This is the tail of a toy kitten, which a child swings through 90° and which must then stay where it is left. It turns about a cross axis 7 mm inside the back of the head and comes out through a slot, 6.8 mm wide at its upper end and 9.2 mm at its lower end, that reaches 11.2 mm above and below that axis; the slot's ends are the stops. On each side of the centre, the axis is held by a round keeper of 6.8 mm bore, from 4.8 to 6.8 mm out, and by a narrower seat from 9 to 11 mm out that leaves only 3.2 mm of height. Children will pull it with up to 90 N and fall on it. The toy is made 100,000 times a year.

The axis has two jobs that conflict: holding a hard pull and giving light friction. I split them along each peg. The inner part is about 6.4 mm thick and runs free in its keeper. At 45 N a side it sees 45 / 32 = 1.4 MPa in shear. The outer end is a 3.6 mm pin, squeezed by 0.4 mm in the 3.2 mm seat, and that squeeze is the brake.

This needs a rubbery material, and a soft tail is also safe to fall on, so it is a TPE injection moulding in one piece, parted in its middle plane.

The tail is 6 mm thick, with 0.4 mm of room on each side at the slot's upper end and 1.6 mm at its lower end. It leaves the axis at 45°, so that a 90° swing runs from 45° up to 45° down and meets both ends of the slot. It then bends upright just behind the head and ends in a curl with a 9 mm round tip. A 14 mm disc at the root fills part of the slot.

The part in build123d (millimetres):

```python
"""Tail. About its pivot."""

import math
from build123d import *

DRAFT = 0.6
TAIL_Y = 34
TAIL_Z = 45.5
TAIL_T, TAIL_WIDE, TAIL_ROOT_D, TAIL_TIP_D = 6, 6, 14, 9
TAIL_RISE, TAIL_BEND, TAIL_UPRIGHT_Y, TAIL_CURL_Z, TAIL_CURL = 45, 6, 44.6, 68, 12
TAIL_PEG_D = 6.4
TAIL_PEG_X = 8.6
TAIL_PIN_D = 3.6
TAIL_PIN_X = 11.6
X = Vector(1, 0, 0)
FOOT = (Align.CENTER, Align.CENTER, Align.MIN)


def tan(degrees):
    return math.tan(math.radians(degrees))


def peg(at, way, d, length, angle=DRAFT, mode=Mode.ADD):
    """A round boss that is d across at its start and narrows along way."""
    with Locations(Plane(at, z_dir=way)):
        if angle:
            Cone(d / 2, d / 2 - length * tan(angle), length, align=FOOT, mode=mode)
        else:
            Cylinder(d / 2, length, align=FOOT, mode=mode)


with BuildPart() as tail:
    with BuildSketch(Plane.YZ) as outline:
        with BuildLine(mode=Mode.PRIVATE) as spine:
            upright = TAIL_UPRIGHT_Y - TAIL_Y
            rise = FilletPolyline((0, 0), (upright, upright * tan(TAIL_RISE)), (upright, TAIL_CURL_Z - TAIL_Z), radius=TAIL_BEND)
            curl = JernArc(rise @ 1, (0, 1), TAIL_CURL, -65)
        make_face(spine.wire().offset_2d(TAIL_WIDE / 2).edges())
        Circle(TAIL_ROOT_D / 2)
        with Locations(curl @ 1):
            Circle(TAIL_TIP_D / 2)
        fillet([v for v in outline.vertices() if abs(Vector(v).length - TAIL_ROOT_D / 2) < 0.01 and v.X > 0 and 0.5 < v.Y], 0.6)
        fillet([v for v in outline.vertices() if abs((Vector(v) - curl @ 1).length - TAIL_TIP_D / 2) < 0.01 and v.X < (curl @ 1).X], 4)
    extrude(amount=TAIL_T / 2, both=True)
    fillet([e for f in tail.faces().filter_by(Axis.X) for e in f.edges()], 2.2)
    for way in (X, -X):
        peg((0, 0, 0), way, TAIL_PEG_D + 0.1, TAIL_PEG_X)
        peg(way * TAIL_PEG_X, way, TAIL_PIN_D, TAIL_PIN_X - TAIL_PEG_X, 0)

result = tail.part
```
